- One of a pair of ceiling rails for a trolley that carries a 98 kg display column.
- The trolley is 320 mm long and moves 800 mm. At each end of the stroke stand a 20 mm rubber buffer and a cross tie 60 mm wide.
- Carrying rollers are 52 mm in diameter and 24 mm wide. They must be held from above and below, on hard steel strips 36 × 4 mm. Small guide rollers, 12 mm high on a 1 mm collar, run on the rail's inner face.
- Ceiling points lie 330 mm either side of the rail's middle, each with two M10 threads 80 mm apart, 72 mm from the inner face.
- The ties have two M8 threads 30 mm apart in each end. A hose holder with an M8 stud hangs below one end.
- The same cross-section must also serve rails 4,400 mm long, with up to 7 kN on a roller.
- 400 a year.

A constant section shared with longer rails pays for an extrusion die, so this is 6063-T6, sawn to length and drilled. The length adds up: 800 + 320 + 2 × 20 + 2 × 60 = 1,280 mm.

The section is a C-channel, 100 × 105 mm, with a closed box behind it. The channel is 60.6 mm high: a 52 mm roller, two 4 mm strips and 0.6 mm of play. Its lower lip is 21 mm thick, so its edge gives the guide rollers a full track. At 7 kN, 34 mm from the lip's root and spread over about 90 mm, it bends with 36 MPa.

The box's 12 mm top flange takes the ceiling screws. They go in from below through 18 mm access holes, so nothing is needed beside the rail. Tie screws pass the 10 mm web in the same way from behind. An M8 thread in the underside takes the hose holder.

The part in FreeCAD (millimetres):

```python
"""Bridge rail."""

import math
import FreeCAD as App
import Part
from FreeCAD import Vector

X, Y, Z = Vector(1, 0, 0), Vector(0, 1, 0), Vector(0, 0, 1)
SIDES = (-1, 1)
DISPLAY_SLIDE = (-100, 700)
CLEARANCE = {3: 3.4, 4: 4.5, 5: 5.5, 6: 6.6, 8: 9, 10: 11, 12: 13.5, 16: 17.5}
CAP_HEAD = {3: 5.5, 4: 7, 5: 8.5, 6: 10, 8: 13, 10: 16, 12: 18, 16: 24}
RAIL_WIDE = 100
RAIL_HIGH = 105
RAIL_LIP, RAIL_GAP, RAIL_THROAT, RAIL_BOLT_Y, STRIP = 21, 60.6, 45, 72, (36, 4)
ROLLER_D = 52
ROLLER_Z = RAIL_LIP + STRIP[1] + ROLLER_D / 2
TIE = 60
END_BUFFER = 20
BRIDGE_Y = (-340, 940)
TROLLEY = 320


def bore(at, along, d, depth):
    """A drilled hole that ends in the open."""
    lead = 0.6
    return Part.makeCylinder(d / 2, depth + 2 * lead, at - along * lead, along)


def path(corners):
    """A closed wire through (point, radius) corners, with each corner rounded."""
    ends, count = [], len(corners)
    for k, (p, r) in enumerate(corners):
        a = (corners[k - 1][0] - p).normalize()
        b = (corners[(k + 1) % count][0] - p).normalize()
        half = a.getAngle(b) / 2
        middle = p + (a + b).normalize() * (r / math.sin(half) - r)
        ends.append((p + a * (r / math.tan(half)), middle, p + b * (r / math.tan(half))))
    edges = []
    for k, (a, middle, b) in enumerate(ends):
        edges.append(Part.Arc(a, middle, b).toShape())
        edges.append(Part.LineSegment(b, ends[(k + 1) % count][0]).toShape())
    return Part.Wire(edges)


def bar(corners, x0, x1):
    """A front view with corners (y, z, radius), extruded from x0 to x1."""
    face = Part.Face(path([(Vector(x0, y, z), r) for y, z, r in corners]))
    return face.extrude(X * (x1 - x0))


def rectangle(y0, y1, z0, z1, r):
    return [(y0, z0, r), (y1, z0, r), (y1, z1, r), (y0, z1, r)]


RAIL_FLANGE, RAIL_WEB = 12, 10


def rail_blank(x0, x1):
    """A C-shaped running channel, open toward -y, with a box behind it."""
    top = RAIL_LIP + RAIL_GAP
    outside = bar([(0, 0, 1), (RAIL_WIDE, 0, 12), (RAIL_WIDE, RAIL_HIGH, 2), (0, RAIL_HIGH, 1), (0, top, 1), (RAIL_THROAT, top, 0.3), (RAIL_THROAT, RAIL_LIP, 0.3), (0, RAIL_LIP, 1)], x0, x1)
    inside = bar(rectangle(RAIL_THROAT + RAIL_WEB, RAIL_WIDE - RAIL_WEB, RAIL_FLANGE, RAIL_HIGH - RAIL_FLANGE, 3), x0, x1)
    return outside.cut(inside)


def make_rail(x0, x1, pads, ties, *more):
    holes = list(more)
    # two M10 at each point
    for x in [x + k * 40 for x in pads for k in SIDES]:
        holes.append(bore(Vector(x, RAIL_BOLT_Y, 0), Z, CAP_HEAD[10] + 2, RAIL_FLANGE))
        holes.append(bore(Vector(x, RAIL_BOLT_Y, RAIL_HIGH - RAIL_FLANGE), Z, CLEARANCE[10], RAIL_FLANGE))
    # two M8 at each tie
    for x in [x + k * 15 for x in ties for k in SIDES]:
        holes.append(bore(Vector(x, RAIL_WIDE, ROLLER_Z), -Y, CAP_HEAD[8] + 2, RAIL_WEB))
        holes.append(bore(Vector(x, RAIL_THROAT + RAIL_WEB, ROLLER_Z), -Y, CLEARANCE[8], RAIL_WEB))
    return rail_blank(x0, x1).cut(holes)


BRIDGE_LONG = BRIDGE_Y[1] - BRIDGE_Y[0]
BRIDGE_POINTS = [s * 330 for s in SIDES]
BRIDGE_TIES = [s * ((DISPLAY_SLIDE[1] - DISPLAY_SLIDE[0] + TROLLEY + TIE) / 2 + END_BUFFER) for s in SIDES]
HOSE_RING = bore(Vector(-530, RAIL_BOLT_Y, 0), Z, 8, RAIL_FLANGE)

result = make_rail(-BRIDGE_LONG / 2, BRIDGE_LONG / 2, BRIDGE_POINTS, BRIDGE_TIES, HOSE_RING)
Part.show(result)
```
